In a small fighting robot, this piece joins the lid to the rear panel along the top seam. Measure from the seam's middle, at the lid's underside and the panel's inner face.

- Lid screws, M3.5 × 8 through 3 mm sheet: at ±36.5 and ±86 mm, 12.9 mm in from the panel.
- Panel screws, the same: at ±57.9, ±83.3, ±108.7 and ±134.1 mm, 12 mm down.
- Side panels stand at ±147 mm. Rails with 20 mm legs and 45° ends arrive there; corner posts end 20 mm below the lid.
- Inner walls end 21 mm from the panel.
- A motor's 16 mm pinion hub passes through the panel, its axis 27.5 mm down in the middle. Two screw heads reach up to 14.8 mm below the lid, out to ±12.7 mm, and stop 4 mm from the panel.
- A ram on the panel puts 650 N on this seam.
- One a year.

Two sheets meet at a right angle and both need threads, so a length of 20 × 20 × 4 aluminium angle does the job with little more than sawing and tapping. A 20 mm leg stays 1 mm clear of the inner walls and ends level with the corner posts' tops. The bar is 294 mm long at its heel, with ends mitred at 45° to meet the side rails.

The 4 mm wall is threaded right through, and each M3.5 screw fills it: 8 mm less 3 mm of sheet leaves 5 mm. A ram of 650 N passes into the lid through four screws, 163 N each, which presses the threads' walls with 163 / (3.5 × 4) = 12 MPa.

The full upright leg would touch the motor's screw heads and overlap the pinion hub by 0.5 mm. A milled notch, 36 mm wide and 7 mm high, leaves 13 mm of leg there and clears the heads by 1.8 mm. The nearest panel screw is at 57.9 mm, well outside it.

CAD program (CadQuery, mm):

```python
"""Rear rail, drawn upside down: from the seam's middle, Z runs down from the lid's underside and Y inward from the panel."""

import math
import cadquery as cq

LENGTH, WIDTH, HEIGHT = 235, 300, 102
SHEET = 3
GROUND = 8  # ground clearance; it keeps the disc 4.5 off the floor
TOP = GROUND + HEIGHT
CEILING = TOP - SHEET  # inner face of the lid
MIDDLE, INSIDE = LENGTH / 2, WIDTH / 2 - SHEET
SCREW_PITCH = 25.4
SCREW_D = 3.5
COLUMNS = [MIDDLE + k * SCREW_PITCH for k in range(-4, 5)]  # x of the screws in a lengthwise row
ROWS = [TOP - 15 - k * SCREW_PITCH for k in range(4)]  # z of the screws in an upright row
WALL_ROW_Y, RIB_ROW_Y = 86, 36.5  # the lid's lengthwise rows
POST_GAUGE = COLUMNS[0] - SHEET
END_COLUMNS = [INSIDE - POST_GAUGE - k * SCREW_PITCH for k in range(5)]  # y of the screws in the end panels
ANGLE_LEG, ANGLE_WALL = 20, 4  # stock angle behind every seam
RAIL_NOTCH = (36, 7)  # in the rear rail, for the disc motor's pinion and screws
SIDES = (-1, 1)
REAR_ROW = [side * y for side in SIDES for y in END_COLUMNS[:4]]
TOP_GAUGE = CEILING - ROWS[0]


def angle_bar(length, mitre, level, upright):
    """A length of stock angle along X with its heel on the axis, tapped in both legs."""
    inset = ANGLE_LEG * math.tan(math.radians(mitre))
    return (
        cq.Workplane("XY")
        .polyline([
            (-length / 2, 0),
            (length / 2, 0),
            (length / 2 - inset, ANGLE_LEG),
            (-length / 2 + inset, ANGLE_LEG),
        ])
        .close()
        .extrude(ANGLE_LEG)
        .cut(
            cq.Workplane("XY")
            .box(length, ANGLE_LEG, ANGLE_LEG, centered=(True, False, False))
            .translate((0, ANGLE_WALL, ANGLE_WALL))
        )
        .copyWorkplane(cq.Workplane("XY"))
        .pushPoints(level)
        .circle(SCREW_D / 2)
        .cutBlind(ANGLE_WALL)
        .copyWorkplane(cq.Workplane("XZ"))
        .pushPoints(upright)
        .circle(SCREW_D / 2)
        .cutBlind(-ANGLE_WALL)
    )


bar = angle_bar(
    2 * INSIDE,
    45,
    [(side * y, POST_GAUGE) for side in SIDES for y in (WALL_ROW_Y, RIB_ROW_Y)],
    [(y, TOP_GAUGE) for y in REAR_ROW],
)
notch = (
    cq.Workplane("XY")
    .box(RAIL_NOTCH[0], ANGLE_LEG, RAIL_NOTCH[1], centered=(True, True, False))
    .translate((0, 0, ANGLE_LEG - RAIL_NOTCH[1]))
)

result = bar.cut(notch)
```
